A grinder's setting must not creep while it is cranked. This part locks the notched adjusting nut to the shaft, and the user lifts it off by hand to change the grind.

It sits on a shoulder of the shaft, on a plain square 4.1 mm across its flats and 5.2 mm across its rounded corners, and is clamped there under the crank's 16 mm hub. Take that shoulder as datum. The nut is below it, 25 mm across and 3 mm thick, with eight notches 4 mm wide whose floors are 10.5 mm from the axis. As the grind is set, the nut's top face lies anywhere from 11.5 to 14.5 mm below the datum, and the part must lock it over that whole range.

The nut drags on its washer with about 150 N mm, which this part has to resist. A 12 mm bearing tube stands under the nut. The part is handled often and stays dry. We need 20,000 a year.

A disc with one leg bent down locks the nut and lifts off in a single movement. It is stamped from 1.5 mm C45 strip in a progressive die, then hardened against wear at the square hole, and plated.

The hole is 4.2 mm square, 0.1 mm over the shaft, with 0.5 mm corner radii. The disc is 20 mm across, wider than the crank's hub, so there is an edge to lift.

The leg is 3.5 mm wide for the 4 mm notch, and its inner face is 11 mm from the axis, 0.5 mm off the notch's floor. It reaches 17 mm down. With the nut at its lowest, from 14.5 to 17.5 mm, it still engages 2.5 mm. With the nut at its highest it passes right through, well outside the bearing tube.

The drag puts 150 / 11.75 = 13 N on the leg: 13 × 16 / (1.5 × 3.5² / 6) = 68 MPa in bending. Where the bend meets the disc, the same force twists the strip: 13 × 16 / (0.25 × 3.5 × 1.5²) = 106 MPa in shear, which counts as 106 × √3 = 183 MPa in tension. Hardened C45 yields at 490 MPa or more. The disc is cut flat where the bend begins, 8.5 mm out, so only the leg bends, round a 2.5 mm radius.

CAD program (OpenSCAD, mm):

```openscad
// Locking tab.

$fn = 96;

DRIVE_HOLE = 4.2;
DRIVE_CORNER = 0.5;
TAB_D = 20;
TAB_T = 1.5;
TAB_BEND_R = 2.5;
LEG_AT = 11;
LEG_W = 3.5;
LEG_L = 17;

outside = LEG_AT + TAB_T;
bend_at = LEG_AT - TAB_BEND_R;
eps = 0.01;

// Points of the quarter bend, from angle a0 to a1
function bend(r, a0, a1, n = $fn / 4) = [
    for (i = [0 : n])
        let (a = a0 + (a1 - a0) * i / n)
            [bend_at + r * cos(a), -TAB_BEND_R + r * sin(a)]
];

// Round tab, cut off straight where the leg starts to bend
module disc() {
    linear_extrude(TAB_T)
        difference() {
            circle(d = TAB_D);
            translate([bend_at, -TAB_D / 2])
                square(TAB_D);
        }
}

// Leg, bent down from the tab
module leg() {
    rotate([90, 0, 0])
        linear_extrude(LEG_W, center = true)
            polygon(concat(
                [[0, 0]],
                bend(TAB_BEND_R, 90, 0),
                [[LEG_AT, -LEG_L], [outside, -LEG_L]],
                bend(TAB_BEND_R + TAB_T, 0, 90),
                [[0, TAB_T]]
            ));
}

module square_hole() {
    translate([0, 0, -eps])
        linear_extrude(TAB_T + 2 * eps)
            offset(r = DRIVE_CORNER)
                offset(delta = -DRIVE_CORNER)
                    square(DRIVE_HOLE, center = true);
}

difference() {
    union() {
        disc();
        leg();
    }
    square_hole();
}
```
